When a technician lowers the lid of a centrifuge rotor, something has to lead it to the centre. Design that part, for 400 rotors a year.
- It stands on the flat top of a steel post, the datum, in an M6 hole tapped 10.5 mm deep.
- The lid's knob slides down over it. The knob has a 10 mm bore with a 17 mm countersink at its lower end. With the lid on, the bore runs from 2.5 mm to 42 mm above the post.
- The chamber leaves 59 mm above the post.
- It must not work loose at 4,200 rpm, and is tightened with an 8 mm spanner.
- It meets detergent, ethanol and steam at 121 °C.

A 9.8 mm shank leaves 0.2 mm of play in the knob's bore, enough to slide freely and still lead the lid to the centre. The tip is a full half-round of 4.9 mm radius, which the countersink finds even when the lid arrives off centre. At 42 mm high it ends level with the knob's top when the lid is at rest.

It is turned from 17-4PH bar, with the shank ground for a smooth slide. The M6 stud is 9 mm long and stays clear of the end of the tapped depth. A 4.5 mm relief, 2 mm wide, under the shank lets the shoulder seat flat on the post, so the pin can be tightened hard. Two flats 8 mm apart, starting 2 mm above the post, take the spanner.

The model, in build123d:

```python
"""Guide pin."""

from build123d import *

GUIDE_D, GUIDE_H = 9.8, 42
FLATS, FLATS_Z, FLATS_H = 8, 2, 6  # for a spanner
STUD_D = 6
STUD_L = 9
STUD_RELIEF_D = 4.5
STUD_RELIEF_W = 2
UP = (Align.CENTER, Align.CENTER, Align.MIN)


def corner(sketch, x, y):
    """The sketch's corner at x, y."""
    return sketch.vertices().sort_by_distance((x, y, 0))[0]


tip = GUIDE_D / 2
with BuildPart() as pin:
    with BuildSketch(Plane.XZ) as side:
        with BuildLine():
            Polyline((0, GUIDE_H), (0, -STUD_L), (STUD_D / 2, -STUD_L), (STUD_D / 2, -STUD_RELIEF_W), (STUD_RELIEF_D / 2, -STUD_RELIEF_W),
                     (STUD_RELIEF_D / 2, 0), (tip, 0), (tip, GUIDE_H - tip))
            RadiusArc((tip, GUIDE_H - tip), (0, GUIDE_H), -tip)
        make_face()
        chamfer(corner(side, STUD_D / 2, -STUD_L), (STUD_D - STUD_RELIEF_D) / 2)
    revolve(axis=Axis.Z)
    with Locations((0, 0, FLATS_Z)), PolarLocations(FLATS, 2):
        Box(FLATS, GUIDE_D, FLATS_H, align=UP, mode=Mode.SUBTRACT)

result = pin.part
```
